A U-shaped cover closes the drive housing of a stair climber around its end. 400 a year, IP54.

Places are in mm from the axis of the round end, back toward the bulkhead, and from the middle:
- Side walls stand 346 apart. Seals on their ledges, and gaskets on the bulkhead's flanges, need the cover's inner face 46.8 from the axis and middle plane.
- The bulkhead's outer face is at 168. M4 nuts are at 155.5, ±50 and ±150, above and below.
- A tray under the upper face has M3 threads at 31 and 61, ±49 and ±122.
- Two cable glands rise through the upper face at 131, between -23 and 29. They stand on a tongue of the bulkhead's upper flange, which reaches forward to 111 between -31.5 and 37.5; the gasket runs round its edge.
- A vent membrane, 295 x 45, lies inside the lower face from 25 to 70, with M3 screws at 63, 0 and ±87. Motor heat must escape there.

The tracks' backs run 54 from the shaft, which lies 2 beyond this axis and 2 below it. Only they may touch the steps. The cover must come off with the cables in place.

One sheet rolled round the end has no seam where the rain and the steps are. I cut it flat by laser from 1.2 mm DC01, roll it to a U and powder-coat it. The outer radius is 48 mm. At the front and underneath, that lies 8 mm inside the tracks' backs, so rubber meets the step first.

It is 345 mm wide, which leaves 0.5 mm at each wall. The legs end at 166 mm, 2 mm short of the bulkhead's face.

To slide off past the cables, the upper leg has a notch 55 mm wide, open to the rear from 118 mm on. It passes round both glands. Its edge laps the bulkhead's tongue by 7 mm at the front and sides, and the gasket there keeps the rain out.

Heat leaves through four slots, each 115 x 3 mm, in two rows on the lower leg at 32 and 43 mm. The membrane lies behind all of them, and rain can't fall into them there.

The eight tray screws also tie down the long upper face between its edges.

The part in CadQuery (millimetres):

```python
"""Nose cover."""

import cadquery as cq

SIDES = (-1, 1)  # left, right
TRACK_X = 203
RAIL_W = 50
RAIL_IN = TRACK_X - RAIL_W / 2
WALL_T = 5
NOSE_R = 48
NOSE_LEN = 168
SHEET_T = 1.2
COVER_W, COVER_LEG = 2 * (RAIL_IN - WALL_T) - 1, NOSE_LEN - 2
COVER_SCREWS, COVER_SCREW_AT = [-150, -50, 50, 150], 155.5
TRAY_SCREWS = [(x, down) for x in (-122, -49, 49, 122) for down in (31, 61)]
VENT_X, VENT_LEN, VENT_W, VENTS_AT = 85, 115, 3, [32, 43]
FILTER_SCREWS = [(x, -63) for x in (-87, 0, 87)]
NOTCH_X = 3
NOTCH_W = 55
NOTCH_AT = 118
CLEAR = {3: 3.4, 4: 4.5, 5: 5.5, 6: 6.6, 8: 9, 10: 10.5}  # clearance holes


def cover_openings():
    """In the cover's upper leg."""
    screws = (
        cq.Workplane("XY")
        .pushPoints([(x, -down) for x, down in TRAY_SCREWS])
        .circle(CLEAR[3] / 2)
        .extrude(NOSE_R)
        .pushPoints([(x, -COVER_SCREW_AT) for x in COVER_SCREWS])
        .circle(CLEAR[4] / 2)
        .extrude(NOSE_R)
    )
    notch = (
        cq.Workplane("XY")
        .box(NOTCH_W, NOSE_LEN, NOSE_R, centered=(True, True, False))
        .edges("|Z")
        .fillet(8)
        .translate((NOTCH_X, -NOTCH_AT - NOSE_LEN / 2, 0))
    )
    return screws.union(notch)


# about the axis of its round end, y away from the bulkhead, z out of its upper face
inner_r = NOSE_R - SHEET_T
cover = (
    cq.Workplane("YZ")
    .moveTo(-COVER_LEG, NOSE_R)
    .lineTo(0, NOSE_R)
    .threePointArc((NOSE_R, 0), (0, -NOSE_R))
    .lineTo(-COVER_LEG, -NOSE_R)
    .lineTo(-COVER_LEG, -inner_r)
    .lineTo(0, -inner_r)
    .threePointArc((inner_r, 0), (0, inner_r))
    .lineTo(-COVER_LEG, inner_r)
    .close()
    .extrude(COVER_W / 2, both=True)
    .cut(cover_openings())
)
lower_openings = (
    cq.Workplane("XY")
    .pushPoints([(x, -COVER_SCREW_AT) for x in COVER_SCREWS])
    .circle(CLEAR[4] / 2)
    .extrude(-NOSE_R)
    .pushPoints([(side * VENT_X, -down) for side in SIDES for down in VENTS_AT])
    .slot2D(VENT_LEN, VENT_W)
    .extrude(-NOSE_R)
    .pushPoints(FILTER_SCREWS)
    .circle(CLEAR[3] / 2)
    .extrude(-NOSE_R)
)
cover = cover.cut(lower_openings)

result = cover
```
